The binding machine brakes its cloth strip between a fixed face and a sprung plate. Design the fixed part, which also carries the rest of the device.

Datum: a point in the plane of the bed's flat front, 68 mm above that front's top edge, x right, y up, z toward the operator. The bed has M4 threads at (-17, -78) and (5, -78). The sprung plate presses over x = -13 to 22, y = -4 to 47. Its arm is 10 mm wide, centred on x = 0, and swings on an M6 shoulder screw along x at y = -53, z = 12.8. An M5 stud for the spring stands out at (0, -15). An upright 4 mm guide pin with an M4 thread stands at x = 75, z = 12, on a seat at y = -26. The spring pulls 6 N; a treadle may put 100 N on the pivot. Cloth slides on it all day. 300 a year.

All the mounting points can be reached from one sheet, so I cut and bend the base from 3 mm mild steel S235 and nickel plate it, to be smooth for the cloth and safe from rust.

The upright part runs from x = -14 to 22 and up to y = 48, and so backs the sprung plate. Left square, its two side edges would fray the strip that slides over them, and plating doesn't round a cut edge. So the front edge is rounded to 0.5 mm before plating, from y = -20 up one side, over the top and down the other. A foot 36 mm wide takes the two bed screws.

Two flanges are bent forward with a 3 mm inside radius. One is an ear with its inner face at x = 5.1, which leaves the arm 0.1 mm; it is tapped M6 for the pivot. The other is a ledge at y = -26, tapped M4 for the guide pin. Both threads start more than 3 mm beyond the bend. The ledge's bend stops 4 mm short of the upright, so the sheet does not tear there.

The ear is 14 mm deep: 100 N × 12.8 mm bends it with 13 MPa, and × 6.6 mm twists it with under 20 MPa.

The model, in OpenSCAD:

```openscad
// Tensioner base. Drawn from the front.

$fn = 96;

PLATE = 3;
BED_FRONT = -46;
TENSIONER_X = 223;
TENSIONER_SCREWS = [[-17, -78], [5, -78]];
TENSIONER_PIVOT = [-58.8, -53];
STUD_Z = -15;
GUIDE_PIN = [298, -58, -26];

ear = 5.1 - PLATE;
top = GUIDE_PIN[2] - 2 * PLATE;
eps = 0.01;

function heading(a, b) = atan2(b[1] - a[1], b[0] - a[0]);

// The arc that rounds corner p, between the headings of the edges into and out of it
function rounded(p, into, out) =
    let (
        r = p[2],
        turn = (out - into + 720) % 360,
        setback = r * tan(turn / 2),
        x = p[0] - setback * cos(into) - r * sin(into),
        y = p[1] - setback * sin(into) + r * cos(into),
        steps = ceil($fn * turn / 360)
    )
    [for (i = [0 : steps])
        let (a = into - 90 + turn * i / steps)
        [x + r * cos(a), y + r * sin(a)]];

// A flat panel of sheet, its points counterclockwise; a third number rounds that corner.
module panel(t, points) {
    n = len(points);
    linear_extrude(t)
        polygon([
            for (i = [0 : n - 1])
                let (p = points[i])
                each len(p) == 3
                    ? rounded(p, heading(points[(i + n - 1) % n], p), heading(p, points[(i + 1) % n]))
                    : [p]
        ]);
}

// Sheet bent up from an edge, and the panel above the bend; x runs along the edge and y up.
module flange(length, r, t, points) {
    lift = t + r;
    rotate([0, 90, 0])
        linear_extrude(length) {
            translate([0, lift])
                intersection() {
                    difference() {
                        circle(lift);
                        circle(r);
                    }
                    translate([0, -lift]) square(lift);
                }
            // Laps into the sheet at both ends of the bend
            translate([-eps, 0]) square([eps, t]);
            translate([r, lift]) square([t, eps]);
        }
    translate([0, lift, -lift]) panel(t, points);
}

// The strip slides over the front edges of the upright; the radius runs on round its top corners
module upright(corner = 3, edge = 0.5) {
    hull()
        // The lower pair lies within the foot
        for (x = [-14 + corner, 22 - corner], y = [-20 - corner, 48 - corner])
            translate([x, y, 0])
                rotate_extrude()
                    hull() {
                        square([corner, PLATE - edge]);
                        square([corner - edge, PLATE]);
                        translate([corner - edge, PLATE - edge]) circle(edge);
                    }
}

module base() {
    panel(PLATE, [
        [-14, -20], [-16.5, -68], [-24, -72, 3], [-24, -85, 3], [12, -85, 3], [12, -70, 3],
        [ear, -68], [ear, -42], [82, -42, 3], [82, top], [22, top], [22, -20]
    ]);
    upright();
    // Back edge
    translate([26, top, 0])
        rotate([90, 0, 0])
            flange(56, PLATE, PLATE, [[0, 0], [56, 0], [56, 13, 5], [0, 17, 3]]);
    // Ear edge
    translate([ear, -46, 0])
        rotate([90, 0, -90])
            flange(14, PLATE, PLATE, [[0, 0], [14, 0], [14, 13, 4], [0, 13, 4]]);
}

module screws() {
    for (p = TENSIONER_SCREWS)
        translate([p[0], p[1], -eps])
            cylinder(d = 4.5, h = PLATE + 2 * eps);
}

module stud() {
    translate([0, STUD_Z, -eps])
        cylinder(d = 5, h = PLATE + 2 * eps);
}

module pivot() {
    translate([ear, TENSIONER_PIVOT[1], BED_FRONT - TENSIONER_PIVOT[0]])
        rotate([0, 90, 0])
            cylinder(d = 6, h = 10);
}

module guide_pin() {
    translate([GUIDE_PIN[0] - TENSIONER_X, GUIDE_PIN[2] + eps, BED_FRONT - GUIDE_PIN[1]])
        rotate([90, 0, 0])
            cylinder(d = 4, h = PLATE + 2 * eps);
}

difference() {
    base();
    screws();
    stud();
    pivot();
    guide_pin();
}
```
